- Foot pedal of a grinder. It opens an oil valve that draws back the tailstock centre, and leaves both hands for the shaft.
- Datum: its 10 mm axle, 55 mm above the floor. It swings down 12 degrees.
- An upright 10 mm rod stands 36 mm ahead of the axle. A 4 mm cross pin, 32 mm long, lies in it at axle height. The rod moves straight down by 7.7 mm and is then stopped.
- A spring pulls the rod up with 75 N at rest and 110 N at the bottom.
- A hood surrounds it: 278 mm wide inside, reaching 116 mm ahead, its roof 109 mm above. The hood's upright back, 14 mm behind the axle, is the rest stop.
- Somebody may stand on it: 800 N in the middle of its width, 100 mm ahead of the axle.
- Coolant, grit and dirty boots.
- 200 a year.

Tread, two axle lugs, two stop heels and a boss for the rod make one iron casting. All of them rise from a flat sole and narrow upward, so the pattern draws without a core, and nothing has to be welded or aligned.

The tread is 272 mm wide, 120 mm deep and 8 mm thick. Under 800 N the rod holds 800 x 100 / 36 = 2220 N and each lug 710 N. Beside the boss, 110 mm from the lug, that bends the plate with 710 x 110 / (120 x 8² / 6) = 61 N/mm². The ribs stand on its pulled side, where they bring the section modulus from 1280 down to 1050 mm³ and the stress up to 74 N/mm², which grey iron bears.

The pedal's sides are raw and so are the hood's, and iron castings of this size come out up to 2 mm wider or narrower. At 277 mm, with only 0.5 mm on each side, some pedals wouldn't go in, and grit would jam others. The width over tread and lugs is therefore 272 mm, which leaves 3 mm on each side. The rod has only 0.5 mm to each side in its slot, so a boot could then push the pedal sideways against it. Washers on the axle, chosen for each pedal, fill the gap between each lug and the hood to within 0.3 mm, with the rod in the middle of its slot. They are slipped on as the axle is pushed in. The model doesn't have these washers yet.

The heels are milled to meet the hood's back above the axle, so the spring can't lift the tread further. Below them the casting stops 4 mm short of the back, because its lower edge swings 3 mm toward it.

The rod swings relative to the pedal, so it passes through an 11 x 23 mm slot, and its pin lies in a slot too. The iron is painted against coolant.

A wet boot can slip off a smooth painted tread. The centre then springs forward while both hands are at the shaft. Four ribs, 2 mm high and 5 mm wide, are therefore cast across the tread between the boss and the front edge; they draw upward with the rest.

The model, in build123d:

```python
"""Pedal."""

from math import radians, tan
from build123d import *

DRAFT = 1
PEDAL_HALF = 155
PEDAL_PIVOT = (-14, 55)
PEDAL_ROD_Y = -50
SIDES = (-1, 1)
CUT = Mode.SUBTRACT


def about(middle, width):
    return middle - width / 2, middle + width / 2


def outline(points):
    """A face from corners (u, v), or (u, v, radius) where they are rounded."""
    if sum(a[0] * b[1] - a[1] * b[0] for a, b in zip(points, [*points[1:], points[0]])) < 0:
        points = points[::-1]
    with BuildSketch() as sketch:
        Polygon(*[p[:2] for p in points], align=None)
        for u, v, *radius in points:
            if radius and radius[0]:
                fillet(sketch.vertices().sort_by_distance((u, v, 0))[0], radius[0])
    return sketch.sketch


def plane_at(axis, level):
    return {"X": Plane.YZ.offset(level), "Y": Plane.XZ.offset(-level), "Z": Plane.XY.offset(level)}[axis] if isinstance(axis, str) else Plane(axis).offset(level)


def raise_face(face, axis, span, mode=Mode.ADD):
    low, high = sorted(span)
    plane = plane_at(axis, high if axis == "Y" else low)
    extrude(plane * face, amount=high - low, dir=plane.z_dir, mode=mode)


def lean(height):
    """How far a cast wall leans over its height."""
    return height * tan(radians(DRAFT))


def drafted(axis, points, base, tip, r=0, mode=Mode.ADD):
    """A cast body, or with twice the draft a cast pocket, that narrows from base to tip, where its edges are rounded by r. points: corners or a sketch."""
    start = plane_at(axis, base)
    height = start.to_local_coords(plane_at(axis, tip).origin).Z
    with BuildPart() as form:
        extrude((points if isinstance(points, Sketch) else outline(points)).face(), abs(height), taper=DRAFT * (2 if mode == CUT else 1))
        if r:
            fillet(form.edges().group_by(Axis.Z)[-1], r)
        if height < 0:
            mirror(about=Plane.XY, mode=Mode.REPLACE)
    add(start.location * form.part, mode=mode)


def blend(casting, r, *levels):
    """Fillets a casting's sharp inside corners: those at these heights, or all."""
    def is_corner(edge):
        middle = edge.position_at(0.5)
        sides = [face.normal_at(middle) for face, rim in rims if edge in rim]
        return sides[0].dot(sides[-1]) < 0.8 and casting.part.is_inside(middle + (sides[0] - sides[-1]) * 0.1)

    rims = [(face, set(face.edges())) for face in casting.faces()]
    fillet([edge for edge in casting.edges() if (not levels or any(abs(edge.center().Z - z) < 1.5 for z in levels)) and is_corner(edge)], r)


def prism(axis, points, span, mode=Mode.ADD):
    raise_face(outline(points), axis, span, mode)


def pads(axis, centres, size, span, r=0, mode=Mode.ADD):
    """Rectangles of one size, with corner radius r."""
    with BuildSketch() as sketch:
        with Locations(*centres):
            RectangleRounded(*size, r) if r else Rectangle(*size)
    raise_face(sketch.sketch, axis, span, mode)


def bosses(axis, centres, d, span, mode=Mode.ADD):
    with BuildSketch() as sketch:
        with Locations(*[tuple(c[:2]) for c in centres]):
            Circle(d / 2)
    raise_face(sketch.sketch, axis, span, mode)


def bores(axis, centres, d, span):
    bosses(axis, centres, d, span, CUT)


AXIS = [(0, 0)]


def slots(axis, centres, travel, width, span, turn=0):
    with BuildSketch() as sketch:
        with Locations(*[tuple(c[:2]) for c in centres]):
            SlotCenterToCenter(travel, width, rotation=turn)
    raise_face(sketch.sketch, axis, span, CUT)


def mirrored(half):
    """An outline that is symmetric about u = 0, from its right half."""
    return [*half, *((-u, *rest) for u, *rest in half[::-1])]


def rectangle(u, v, *radius):
    return [(u[0], v[0], *radius), (u[1], v[0], *radius), (u[1], v[1], *radius), (u[0], v[1], *radius)]


PEDAL_WIDTH, PEDAL_ARM, PEDAL_SOLE = 2 * PEDAL_HALF - 38, PEDAL_ROD_Y - PEDAL_PIVOT[0], -16  # 3 from the hood on each side; washers on the axle fill the gap


def pedal_casting():
    """A ribbed tread with a lug at each end and a boss for the rod. The heels on the lugs rest against the hood's back."""
    half, heel = PEDAL_WIDTH / 2, 24
    with BuildPart() as casting:
        drafted("Z", mirrored([(half, 8, 3), (half, -112, 25)]), PEDAL_SOLE, -8)
        drafted("Z", rectangle((-13, 13), about(PEDAL_ARM, 36), 5), PEDAL_SOLE, 8, 3)
        blend(casting, 3)
        for y in (-63, -76, -89, -102):  # ribs that hold a wet boot
            drafted("Z", rectangle((20 - half, half - 20), about(y, 5)), -9, -6)
        for s in SIDES:
            drafted("Z", rectangle((s * (half - 26), s * (half - 0.3)), (-14, 10), 4), PEDAL_SOLE, 11, 3)
            drafted("Z", rectangle((s * (half - 22), s * (half - 6)), (2, lean(heel - PEDAL_SOLE) - PEDAL_PIVOT[0] + 1), 3), PEDAL_SOLE, heel, 2)
    return casting.part


with BuildPart() as pedal:
    add(pedal_casting())
    prism("X", [(-PEDAL_PIVOT[0], 30), (-PEDAL_PIVOT[0], 14), (10, 14), (10, PEDAL_SOLE), (20, PEDAL_SOLE), (20, 30)], about(0, PEDAL_WIDTH), CUT)
    pads("Z", [(0, PEDAL_ARM)], (11, 23), (PEDAL_SOLE, 10), 5, CUT)
    slots("X", [(PEDAL_ARM, 0)], 4, 4.1, (-14, 14))
    bores("X", AXIS, 10.1, about(0, PEDAL_WIDTH))

result = pedal.part
```
